- Upper member of a ladder rack's side bar, over the front of a pickup bed and the cab. It keeps cargo on and shares the bending with the tube below.
- Datum: axis of that 48 mm tube, at its rear end; x forward, z up.
- At x = 1.5 it continues a 25 mm round rail at z = 122. Pressed plates grip both rails alike.
- A 25 mm upright from the tube meets it from below at x = 557.
- The tube ends at x = 1,634, where a 48 mm hoop tube continues it. The rail must come down and share the hoop's vertical M10 bolt at x = 1,682.
- The tube has a 4 mm vent on top at x = 1,562.
- Pull: up to 7 kN near the upright.
- Outdoors, with road salt. 10,000 a year.

The rail has to match a 25 mm neighbour, carry 7 kN and end under a bolt head. I take 25 × 1.5 tube in S355: 7,000 / 111 mm² is 63 MPa. Bending at the upright and the first bend comes on top, and needs a load test.

The tube runs level past the upright, bends down 5.2° at x = 596 and levels out at x = 1,537, lying on the side tube, where it can be welded. Both bends have a 300 mm radius.

The last 36 mm is pressed flat to 3 mm, two walls thick. The flat is flush with the rail's underside, so it sits on top of the hoop. Its 11 mm hole takes the M10 bolt, 17 mm from the end. A 4 mm hole underneath, over the tube's vent, drains the sloping part. The rail is powder coated after welding.

The model, in CadQuery:

```python
"""Front rail. x = 0 lies 1,263 mm behind the brief's datum, on the same axis."""

from math import atan2, cos, pi, sin, tan
import cadquery as cq

TUBE_D = 48
RAIL_D, RAIL_WALL = 25, 1.5
TUBE_R, RAIL_R = TUBE_D / 2, RAIL_D / 2
VENT_D = 4  # lets air and water out of closed tubes
CLEAR = {10: 11, 12: 13.5, 16: 17.5, 18: 19}  # ISO 273 clearance holes
SPLICE_X = 1263
RAIL_RISE = 122
RAIL_GAP = 3  # between the spliced rails, so that the side tubes under them always butt
NOSE_DRAIN_X = 2825
KNEE_X, RAIL_BEND_R, RAIL_END_X, HOOP_BOLT_X = 1859, 300, 2962, 2945
LANDING_X, LANDING_Z = 2800, TUBE_R + RAIL_R  # the sloping rail levels out on top of the side tube
NOSE_FLAT = 36
FLAT_RUN = 1.2 * RAIL_D
FLAT_W = pi * (RAIL_D - RAIL_WALL) / 2 + RAIL_WALL
FRONT_RAIL_X = SPLICE_X + RAIL_GAP / 2
SLOPE = atan2(RAIL_RISE - LANDING_Z, LANDING_X - KNEE_X)
KNEE = RAIL_BEND_R * tan(SLOPE / 2)
NOSE_DRAIN = (NOSE_DRAIN_X, 0, TUBE_R)

SHUT_X = RAIL_END_X - NOSE_FLAT
MOUTH_X = SHUT_X - FLAT_RUN
SHIFT = RAIL_WALL - RAIL_R  # the flat lies level with the underside of the tube

# the bent tube
centre_line = (
    cq.Workplane("XZ")
    .moveTo(FRONT_RAIL_X, RAIL_RISE)
    .lineTo(KNEE_X - KNEE, RAIL_RISE)
    .tangentArcPoint((KNEE_X + KNEE * cos(SLOPE), RAIL_RISE - KNEE * sin(SLOPE)), relative=False)
    .lineTo(LANDING_X - KNEE * cos(SLOPE), LANDING_Z + KNEE * sin(SLOPE))
    .tangentArcPoint((LANDING_X + KNEE, LANDING_Z), relative=False)
    .lineTo(MOUTH_X, LANDING_Z)
)
bent = (
    cq.Workplane("YZ", origin=(FRONT_RAIL_X, 0, RAIL_RISE))
    .circle(RAIL_R)
    .circle(RAIL_R - RAIL_WALL)
    .sweep(centre_line)
)

# the end that is pressed shut
half = FLAT_W / 2 - RAIL_WALL
mouth = cq.Workplane("YZ", origin=(MOUTH_X, 0, LANDING_Z)).circle(RAIL_R)
shut = (
    cq.Workplane("YZ", origin=(SHUT_X, 0, LANDING_Z + SHIFT))
    .moveTo(half, RAIL_WALL)
    .lineTo(-half, RAIL_WALL)
    .threePointArc((-FLAT_W / 2, 0), (-half, -RAIL_WALL))
    .lineTo(half, -RAIL_WALL)
    .threePointArc((FLAT_W / 2, 0), (half, RAIL_WALL))
    .close()
)
pressed = cq.Workplane(obj=cq.Solid.makeLoft([mouth.val(), shut.val()]))
hollow = (
    cq.Workplane("YZ", origin=(MOUTH_X, 0, LANDING_Z))
    .circle(RAIL_R - RAIL_WALL)
    .workplane(offset=FLAT_RUN)
    .center(0, SHIFT)
    .ellipse(0.4 * FLAT_W, 0.1)
    .loft()
)
flat = (
    cq.Workplane("YZ", origin=(SHUT_X, 0, LANDING_Z + SHIFT))
    .slot2D(FLAT_W, 2 * RAIL_WALL)
    .extrude(NOSE_FLAT)
)

hoop_bolt = (
    cq.Workplane("XY", origin=(HOOP_BOLT_X, 0, LANDING_Z))
    .circle(CLEAR[10] / 2)
    .extrude(RAIL_D, both=True)
)
drain = (
    cq.Workplane("XY", origin=NOSE_DRAIN)
    .circle(VENT_D / 2)
    .extrude(2 * RAIL_WALL, both=True)
)

result = pressed.cut(hollow).union(flat).union(bent).cut(hoop_bolt).cut(drain)
```
